Between the valve body and the coil of our gas controller sits a plate that holds the valve's guide tube down against gas pressure and leads magnetic flux from the coil's yoke into the plunger inside that tube. Positions are in mm from the tube's axis.

- Tube: 12 diameter through the plate. Its foot, 16.97 across, pushes up from below. The O-ring round the foot lies in an open groove, 19.4 outside, which this plate must close.
- Block below: four M3 threads at x ±10.5, y ±7.5.
- Yoke: flat steel, 24 wide, resting on the plate's top face. Its 3.2 slot needs a 3 mm pin at x 10.5, y 0 to stop it turning.
- Housing: sheet at y ±13.

At 10 bar the gas lifts with 1.0 x 296 = 296 N. The coil's 3.6 W should partly leave through this plate. Rooms: up to 50 °C, gas: -10 to 70 °C; 2,000 a year.

Flux and heat both call for plain low-carbon steel: S235 is magnetic and conducts heat about three times as well as stainless. It is zinc plated against rust.

The plate is laser-cut from 4 mm sheet. At that thickness the wall of the centre hole offers the plunger 12.2 x π x 4 = 153 mm², and the key pin gets 4 mm of hold. The hole clears the tube by only 0.1 mm all round, because air there weakens the magnet. The screw and pin holes are small for 4 mm steel, so they are drilled. The pin's hole is then reamed to 3 N7 after plating, for an m6 pin, because a drilled hole is too wide to grip it. This hole starts 9 mm from the axis and the O-ring's groove reaches 9.7, so left empty it would open 0.7 mm into the groove. The pin closes it: 6 mm long, it is pressed in from above, with the plate on a flat anvil, until it is flush with the underside. That leaves 2 mm standing up into the yoke's slot. The pin is a part of its own, so the program draws only its hole, at 3 mm, and notes the fit.

The yoke must lie flat on top, so the four screws are countersunk, 6.8 mm across. They share the plate's gas force at 74 N each; gas under the valve body adds 8 N each.

The countersinks also set the length. At 30 mm they keep 1.1 mm of steel outside them; 28 mm would leave 0.1 mm. The width of 24 mm matches the yoke and stays 1 mm clear of the housing on each side.

CAD program (build123d, mm):

```python
"""Flux plate."""

from build123d import *

M3_CLEAR = 3.4
BODY_W = 24
BODY_R = 2
VALVE_SCREWS = [(x, y) for x in (-10.5, 10.5) for y in (-7.5, 7.5)]
FLUX_L = 30
FLUX_T = 4
SINK_D = 6.8
KEY_X = 10.5
KEY_D = 3  # reamed to N7 after plating; the pin, pressed in flush with the underside, closes the O-ring's groove
COIL_BORE = 12.2
CUT = Mode.SUBTRACT

with BuildPart() as plate:
    with BuildSketch():
        RectangleRounded(FLUX_L, BODY_W, BODY_R)
        Circle(COIL_BORE / 2, mode=CUT)
    extrude(amount=FLUX_T)
    with Locations((KEY_X, 0)):
        Hole(KEY_D / 2)
    with Locations((0, 0, FLUX_T)), Locations(*VALVE_SCREWS):
        CounterSinkHole(M3_CLEAR / 2, SINK_D / 2, counter_sink_angle=90)

result = plate.part
```
